Five 1.2 mm braided cords pass over the back of the wrist in a body-powered prosthetic hand, and need guiding just behind the joint. The guide sits on a flat bridge 13.5 mm long along the cords, with a raised tongue 4 x 24 x 1 mm in its middle. Measured from the middle of that face, the cords cross at 0, ±7.4 and ±14.8 mm, 3.8 mm above it. They arrive about 7° off the face and leave toward the hand, dipping past the bridge's edge: four at up to 40° from their line, and one outer cord at up to 61°, partly sideways. Each is tied off some 80 mm behind the guide and pulls with up to 40 N. At every grip it bends to and fro at the guide's front end and, as it stretches, slides there by about 1 mm, so neither guide nor bridge may chafe it. Forty guides are needed a year.

Chafing decides this piece. Each cord gets a 2.4 mm bore, plain for 5.6 mm, that opens at both ends into a bell of 4.6 mm radius. The bell is drawn to 75°, because the outer cord leaves at 61° and must still lie on a curve there.

The body is half an ellipse in section, 14.4 mm long and 6.6 mm high. It overhangs the 13.5 mm bridge by 0.45 mm at each end, and by 0.19 mm where the bells cut into its underside, which keeps the dipping cords off the bridge's edges. Even with the guide glued 0.25 mm too far back, they pass the front edge by about 0.3 mm. Above each bore 1.6 mm of wall remains in the middle, and 1.1 mm where the bells begin.

The cords' steeper front run presses the guide onto its seat, so glue is enough. A pocket with 0.25 mm of play over the tongue locates it while the glue sets. I print it solid in PETG on its flat underside. At 37 mm wide it leaves 2.5 mm beside the outer bores.

The model, in FreeCAD:

```python
"""Cord guide, modelled upside down: origin in the middle of its flat underside, x along the cords, its body and the cords toward -z."""

import math
import FreeCAD as App
import Part
from FreeCAD import Vector

CORD_PITCH = 7.4  # from cord to cord
GUIDE_BELL = (4.6, 75)
GUIDE_LENGTH = 14.4  # it overhangs the bridge, whose edges the cords then can't touch
GUIDE_WIDTH, GUIDE_HEIGHT, GUIDE_ROUND = 37, 6.6, 1
GUIDE_CORD, GUIDE_BORE, GUIDE_LAND = 3.8, 2.4, 2.8  # each bore is plain so far to both sides of the middle
KEY_SIZE, KEY_PLAY = (4, 24, 1), 0.25  # locates the guide while its glue sets
CORD_YS = [(2 - k) * CORD_PITCH for k in range(5)]


def bell(neck, radius, angle):
    """A cord's rounded mouth: it starts in a bore of this diameter at the origin, and opens toward +x."""
    def on_arc(degrees):
        a = math.radians(degrees)
        return Vector(radius * math.sin(a), neck / 2 + radius * (1 - math.cos(a)), 0)

    start, end = on_arc(0), on_arc(angle)
    arc = Part.Arc(start, on_arc(angle / 2), end).toShape()
    rest = Part.makePolygon([
        end,
        Vector(end.x + radius, end.y, 0),
        Vector(end.x + radius, 0, 0),
        Vector(0, 0, 0),
        start,
    ])
    profile = Part.Face(Part.Wire([arc] + rest.Edges))
    return profile.revolve(Vector(0, 0, 0), Vector(1, 0, 0), 360)


# Half an ellipse, extruded to both sides
right, left = Vector(GUIDE_LENGTH / 2, 0, 0), Vector(-GUIDE_LENGTH / 2, 0, 0)
ellipse = Part.Ellipse(right, Vector(0, 0, -GUIDE_HEIGHT), Vector(0, 0, 0))
arch = Part.ArcOfEllipse(ellipse, 0, math.pi).toShape()
section = Part.Face(Part.Wire([arch, Part.makeLine(left, right)]))
guide = section.extrude(Vector(0, GUIDE_WIDTH / 2, 0))
guide = guide.fuse(section.extrude(Vector(0, -GUIDE_WIDTH / 2, 0))).removeSplitter()

# Round the curved edges of both ends
end_edges = [
    e for e in guide.Edges
    if not isinstance(e.Curve, Part.Line) and abs(e.CenterOfMass.y) > GUIDE_WIDTH / 2 - 0.01
]
guide = guide.makeFillet(GUIDE_ROUND, end_edges)

key_x, key_y, key_z = KEY_SIZE[0] + 2 * KEY_PLAY, KEY_SIZE[1] + 2 * KEY_PLAY, KEY_SIZE[2] + KEY_PLAY
guide = guide.cut(Part.makeBox(key_x, key_y, 2 * key_z, Vector(-key_x / 2, -key_y / 2, -key_z)))

mouth = bell(GUIDE_BORE, *GUIDE_BELL).translated(Vector(GUIDE_LAND, 0, 0))
for y in CORD_YS:
    guide = guide.cut(Part.makeCylinder(
        GUIDE_BORE / 2, 2 * GUIDE_LAND, Vector(-GUIDE_LAND, y, -GUIDE_CORD), Vector(1, 0, 0)))
    for turn in (0, 180):
        turned = mouth.rotated(Vector(0, 0, 0), Vector(0, 0, 1), turn)
        guide = guide.cut(turned.translated(Vector(0, y, -GUIDE_CORD)))

result = guide
Part.show(result)
```
